- The outer race of a ball bearing that is forced oval, in a reducer's wave generator.
- Datum: the bearing's axis and the plane of the balls.
- Balls: 22 of 3.175 mm on a 29.7 mm circle, with 0.01 mm of radial play.
- Around it: a flexible gear with a 34.0 mm bore and a round mouth 34.2 mm across. The race goes in by hand while already oval, and should slide.
- Motion: two lobes lift it 0.185 mm each and travel round it at 3,000 rpm, so every point bends 6,000 times a minute.
- Load: roughly 325 N inward at each lobe when the output sees 54 N m.
- Axial room: 3.3 mm to each side of the ball plane.
- Greased, indoors. Yearly need: 12,000.

It has to be hard enough for balls and thin enough to bend for good. I use 100Cr6, turned from tube, hardened, and ground round; the oval comes only from the lobes.

The wall is 0.74 mm. Bending then gives 210,000 × 0.37 × 3 × 0.185 / 16.62² = 156 MPa, which hardened bearing steel stands as a repeated stress. The ball track is an arc of 0.52 ball diameters and only 0.19 mm deep, so 0.55 mm of steel remains under the balls.

The outside is 33.98 mm, 0.02 under the gear's bore, for a sliding fit. Over the lobes it measures 34.35, wider than the gear's mouth. Chamfers of 0.35 mm bring the end face down to 33.65 there, and the race finds its way in. Both ends have them. The width is 6 mm.

CAD program (CadQuery, mm):

```python
"""Outer race."""

import math

import cadquery as cq

FLEX_BORE = 34.0
CAM_D = 25.4
RACE_W, RACE_T = 6.0, 0.75
RACE_LEAD = 0.35
RACE_PLAY = 0.02  # outer race in the flexspline's bore
BALL_D, BALL_PLAY = 3.175, 0.01  # 1/8 inch; their grade sets the teeth's backlash
BALL_PCD = (CAM_D + FLEX_BORE) / 2
TRACK_R = 0.52 * BALL_D

# Radius at which the centre of the ball track's arc lies
track_centre = BALL_PCD / 2 + (BALL_D + BALL_PLAY) / 2 - TRACK_R

bore = FLEX_BORE - 2 * RACE_T
outside = FLEX_BORE - RACE_PLAY
front_edge = RACE_LEAD

# Half the width of the ball track where it opens into the bore
track_half = math.sqrt(TRACK_R**2 - (bore / 2 - track_centre) ** 2)

result = (
    cq.Workplane("XZ")
    .moveTo(bore / 2, -RACE_W / 2)
    .lineTo(outside / 2 - RACE_LEAD, -RACE_W / 2)
    .lineTo(outside / 2, -RACE_W / 2 + RACE_LEAD)
    .lineTo(outside / 2, RACE_W / 2 - front_edge)
    .lineTo(outside / 2 - front_edge, RACE_W / 2)
    .lineTo(bore / 2, RACE_W / 2)
    .lineTo(bore / 2, track_half)
    .threePointArc((track_centre + TRACK_R, 0), (bore / 2, -track_half))
    .close()
    .revolve(360, (0, 0, 0), (0, 1, 0))
)
```
